This is the rear cover of an indoor robot's tower. It closes the frame and carries a tinted camera window. Heights are from the floor; y is measured rearward from the robot's middle.

- Outer face at y = 245, following a 420 mm wide outline with 75 mm corner radii.
- Side covers end at y = 205, the sill below at 250 high. The top cap's edge is at 925, rising to 944 within 131 mm of the centreline.
- Frame tabs have their outer face at y = 218. Keyholes seat 6 mm necks at x = ±100, heights 266 and 542; their 14 mm entries lie 9 mm higher. Holes of 5.5 mm are at x = ±100, height 905.
- The camera needs a clear 60 x 17 mm, centred 928.5 high.
- The window plate is an arch up to 256 mm wide, from 350 to 941 high, to be let in 0.8 mm.
- Removable for service; handled and knocked indoors.
- 4,000 a year.

A large visible cover with hidden fixings, 4,000 times a year, suits an injection moulding in ABS with a 3 mm skin. It wraps round both corners only as far as y = 205.6. There the wall still leans about 28 degrees from the rearward pull, so it leaves the mould freely, and a 0.6 mm seam remains.

Six 8 mm bosses reach 24 mm inward to the tabs, with 3.4 mm pilots for tapping screws. The lower four take keyhole buttons, so the panel drops 9 mm into place; the upper two are locked by screws. An 8 mm boss could slip into a 14 mm keyhole entry, so wings 19 mm wide stand across those four.

Three upright ribs, 7 mm deep, stiffen the long face. At 1.7 mm they are little over half the skin, which limits sink marks. The window's pocket is 0.8 mm deep with 0.3 mm clearance and leaves 2.2 mm of wall. The camera opening is 64 x 19 mm.

CAD program (CadQuery, mm):

```python
"""Dock panel."""

import math
import cadquery as cq

WIDTH, LENGTH, CORNER = 420, 490, 75
SKIN, SEAM = 3, 0.6
DRAFT, LONG_DRAFT = 1, 0.6
END = LENGTH / 2
SILL_Z = (220, 250)
CAP_SEAM_Z, CREST = (864, 925), (131, 944)
PANEL_EDGE = 205
TRIM_X = (105, 128)
TRIM_Z = (350, 918, 941)
TRIM_SINK = 0.8
BOSS = 8
PILOT = 3.4
RIB = 1.7
PLATE_T = 2
SHELF_LEVELS = (244, 520, 876)  # undersides of the three tower decks
BACK_Y = 216
HANGER_X = 100
HANGER_UP = 22
HANGER_WINGS = 19
DOCK_LOCK_Z = 905
BOTH = (-1, 1)

DOCK_HANGERS = [(s * HANGER_X, z + HANGER_UP) for z in SHELF_LEVELS[:2] for s in BOTH]
DOCK_LOCKS = [(s * HANGER_X, DOCK_LOCK_Z) for s in BOTH]


def across(y):
    """A workplane in (x, z) at y; it extrudes toward -y."""
    return cq.Workplane("XZ", origin=(0, y, 0))


def symmetric(half):
    return half + [(-x, z) for x, z in reversed(half)]


def plan(inset, z):
    """The robot's outline from above, extruded between two heights."""
    return (
        cq.Workplane("XY", origin=(0, 0, z[0]))
        .rect(WIDTH - 2 * inset, LENGTH - 2 * inset)
        .extrude(z[1] - z[0])
        .edges("|Z")
        .fillet(CORNER - inset)
    )


def below_seam(lift):
    """The panel's room under the seam to the top cap."""
    high = CAP_SEAM_Z[1] + lift
    depth = LENGTH - PANEL_EDGE - SEAM
    crest = (
        across(LENGTH)
        .polyline(symmetric([(CREST[0] + lift + 1, high - 20), (CREST[0] + lift, CREST[1] + lift)]))
        .close()
        .extrude(depth)
        .edges("|Y")
        .edges(">Z")
        .fillet(18)
    )
    return across(LENGTH).center(0, high / 2).rect(2 * WIDTH, high).extrude(depth).union(crest)


def trim(grow):
    (inner, outer), (tip, under, top) = TRIM_X, TRIM_Z
    leg = [
        (inner - grow, under - grow),
        (inner - grow, tip - grow),
        (inner + 4 + grow, tip - grow),
        (outer + grow, top + grow),
    ]
    return (
        across(END + 1)
        .polyline(symmetric(leg))
        .close()
        .extrude(TRIM_SINK + 1)
        .edges("|Y")
        .edges(">>Z[1]")
        .fillet(12)
        .edges("|Y")
        .edges(">Z")
        .fillet(18)
    )


def cone(x, y, z, d, length, draft):
    """A cone along +y from its start; a positive draft narrows it along the way."""
    end = d / 2 - length * math.tan(math.radians(draft))
    return cq.Workplane(obj=cq.Solid.makeCone(d / 2, end, length, cq.Vector(x, y, z), cq.Vector(0, 1, 0)))


inner = END - SKIN
wall_z = (SILL_Z[1] + SEAM, 960)
panel = plan(0, wall_z).cut(plan(SKIN, wall_z)).intersect(below_seam(-SEAM))
panel = panel.cut(trim(0.3))

# camera window
low, high = TRIM_Z[1] + 1, TRIM_Z[2] - 3
window = (
    across(END)
    .center(0, (low + high) / 2)
    .rect(64, high - low)
    .extrude(SKIN + 1)
    .edges("|Y")
    .fillet(3)
)
panel = panel.cut(window)

# ribs
low, high = 265, 880
for x in (-75, 0, 75):
    rib = across(inner + 0.5).center(x, (low + high) / 2).rect(RIB, high - low).extrude(7.5, taper=DRAFT)
    panel = panel.union(rib)

# wings that keep a boss out of its keyhole
tip = BACK_Y + PLATE_T
for x, z in DOCK_HANGERS:
    wing = across(inner + 0.5).center(x, z).rect(HANGER_WINGS, RIB).extrude(inner + 0.5 - tip, taper=LONG_DRAFT)
    panel = panel.union(wing)

# screw bosses from their tips to the wall, cored a little into it
for x, z in DOCK_HANGERS + DOCK_LOCKS:
    panel = panel.union(cone(x, tip, z, BOSS, inner - tip + 0.5, -LONG_DRAFT))
    panel = panel.cut(cone(x, tip, z, PILOT, inner - tip + 1, LONG_DRAFT))

result = panel
```
